If a small catamaran floods, reserve buoyancy in each stern must help to hold it up for recovery. The hull's compartments are open to one another.

- Lift needed from each piece: at least 8 N in sea water.
- It is fixed to the aft face of a bulkhead. Free length behind that face: 180 mm above z = 141. Below that a sloping stern post shortens it, to 100 mm at the floor.
- Room in height: from the hull floor at z = 54 to the leads at z = 220. The space near the floor must stay open for bilge water and a drain.
- The hull's inner width is 84 mm at z = 144 and 112 mm at z = 210, with straight sides, even along the length.
- It must go in from above before the hull is closed.
- 80 a year.

Eight newtons of lift takes about 0.8 litre, plus the block's own weight. I use a closed-cell foam block 146 mm long and 66 mm high, with a mean width of 96 mm. That is 0.92 litre, or 9.3 N before its own small weight.

It sits from z = 144 to 210. High buoyancy helps a swamped boat stay upright, and the floor stays free for water to reach the drain. Ten millimetres remain below the leads.

The sides lean out by 12° with the hull, so the block is about 82 mm wide below and 110 mm above. Roughly 1 mm of extra room on each side lets it drop in despite variation in the shell. All faces are flat, so a saw makes the whole shape from sheet stock. The square front end gives a full face to glue to the bulkhead.

CAD program (build123d, mm):

```python
"""Stern foam, centred on the origin: its middle lies at z = 177 in the hull, and x runs forward."""

from math import atan, cos, degrees, radians, sqrt, tan
from build123d import *

LENGTH = 1158
HULL_HALF = 63
BOW_START = 750
KNUCKLE = 232
FLARE = 12
EDGE_R = 6
DRAFT = 3  # on transoms and topsides
WALL = 2.3
SEAM = 248
BOND = 0.1
BEAM_XS = (335, 720)
BULKHEAD_T = 4
STERN_FOAM = (146, 144, 210)
CORE_HALF = HULL_HALF - EDGE_R
BOW_R = ((LENGTH - EDGE_R - BOW_START) ** 2 + CORE_HALF**2) / (2 * CORE_HALF)
CREASE = KNUCKLE - 4


def both(*planes):
    return [q for p in planes for q in (p, Plane((p.origin.X, -p.origin.Y, p.origin.Z), z_dir=(p.z_dir.X, -p.z_dir.Y, p.z_dir.Z)))]


def half_width(z):
    """Of a hull's core, at height z."""
    return CORE_HALF - (SEAM - max(z, CREASE)) * tan(radians(DRAFT)) - max(CREASE - z, 0) * tan(radians(FLARE))


def inner_half(z):
    """Of the room in a hull amidships, less the glue line."""
    return half_width(z) + (EDGE_R - WALL - BOND) / cos(radians(FLARE if z < CREASE else DRAFT))


def foam_cut(size, bow):
    """Half width in the middle of a foam block, and the angle at which its sides close in."""
    length, bottom, top = size
    run = BEAM_XS[1] + BULKHEAD_T / 2 + length - BOW_START
    taper = atan((BOW_R - sqrt(BOW_R**2 - run**2)) / length) if bow else 0
    return inner_half((bottom + top) / 2) - 1 - length / 2 * tan(taper), degrees(taper)


size = STERN_FOAM
bow = False

(length, bottom, top), (half, taper) = size, foam_cut(size, bow)
with BuildPart() as block:
    Box(length, 2 * HULL_HALF, top - bottom)
    for plane in both(Plane((0, half, 0), z_dir=(tan(radians(taper)), 1, -tan(radians(FLARE))))):
        split(bisect_by=plane, keep=Keep.BOTTOM)

result = block.part
```
